Wanted: the spring of a small slip clutch, between a robot's axle and one of its wheels.

On the axle sits an acetal drum with a barrel 8 mm across, held to 0.05 mm either way, and 4.2 mm long up to a 9.2 mm collar. Round it the wheel forms a hollow 17.8 mm across. One rib of the wheel, 1.2 mm thick, stands in that hollow from 5.5 mm radius out to the rim, along the barrel's whole length. The rib is the wheel's only hold on the spring.

Mopping asks for 8.7 mN m, which must pass without slip. Above about 19 mN m the tyre skids before the clutch gives. It must slip alike in both directions, because owners also push the robot by hand, and it slips at every wall for years. Damp, perhaps greasy. Quantity: 100,000 a year.

A wrap spring locks when it is wound tighter and slips when it is opened. To slip both ways it must always be opened, so it has a leg at each end with the rib between them. Whichever leg the rib pushes, the coil unwinds. With 4.5 turns both legs point to the same side.

When opened, it slips at about the moment that bends the wire out to the drum, so friction matters little while it is clean. With grease, at a friction of 0.1, 4.5 turns still hold 94% of that moment. Wire of 0.6 mm, wound to a free bore of 7.64 mm and sprung on to 8 mm, gives 12.5 mN m. With the bore held to 0.05 mm either way, like the drum, the extremes are 9 and 16 mN m.

The low end misses what mopping asks for: grease leaves 8.5 of the 9 mN m, and wire 0.01 mm thin leaves 7.9, against 8.7. Before it is made, the free bore must be set afresh for each reel of wire, at about 7.63 mm, so that the spring slips at 13 mN m on a clean 8 mm gauge drum. The extremes are then 8.9 mN m greasy and 16.5 mN m clean.

The legs are 6.4 mm long. A leg's force of 13/6.4 = 2 N bends the far side of the coil on an arm of 10.7 mm, about 1,020 MPa, or 1,300 MPa at 16.5 mN m. Hard-drawn 301 spring wire should stand that, with little to spare at the high end, so its life has to be tested. It resists rust.

At 0.65 mm pitch the coil takes 3.5 mm of the 4.2 mm barrel.

The model, in CadQuery:

```python
"""Clutch spring. A right-hand wrap spring, sprung open on its drum, with a straight leg at each end."""

import cadquery as cq

CLUTCH_WIRE = 0.6
CLUTCH_TURNS = 4.5
CLUTCH_PITCH = 0.65
CLUTCH_LEG = 6.4
DRUM_D = 8
CLUTCH_R = (DRUM_D + CLUTCH_WIRE) / 2 - 0.02

coil = cq.Wire.makeHelix(CLUTCH_PITCH, CLUTCH_TURNS * CLUTCH_PITCH, CLUTCH_R).Edges()[0]
start, end = coil.positionAt(0), coil.positionAt(1)
start_dir, end_dir = coil.tangentAt(0), coil.tangentAt(1)

leg_start = start - start_dir * CLUTCH_LEG
leg_end = end + end_dir * CLUTCH_LEG
wire = cq.Wire.assembleEdges(
    [cq.Edge.makeLine(leg_start, start), coil, cq.Edge.makeLine(end, leg_end)]
)

spring = (
    cq.Workplane(cq.Plane(origin=leg_start, normal=start_dir))
    .circle(CLUTCH_WIRE / 2)
    .sweep(wire, transition="transformed")
)

result = spring
```
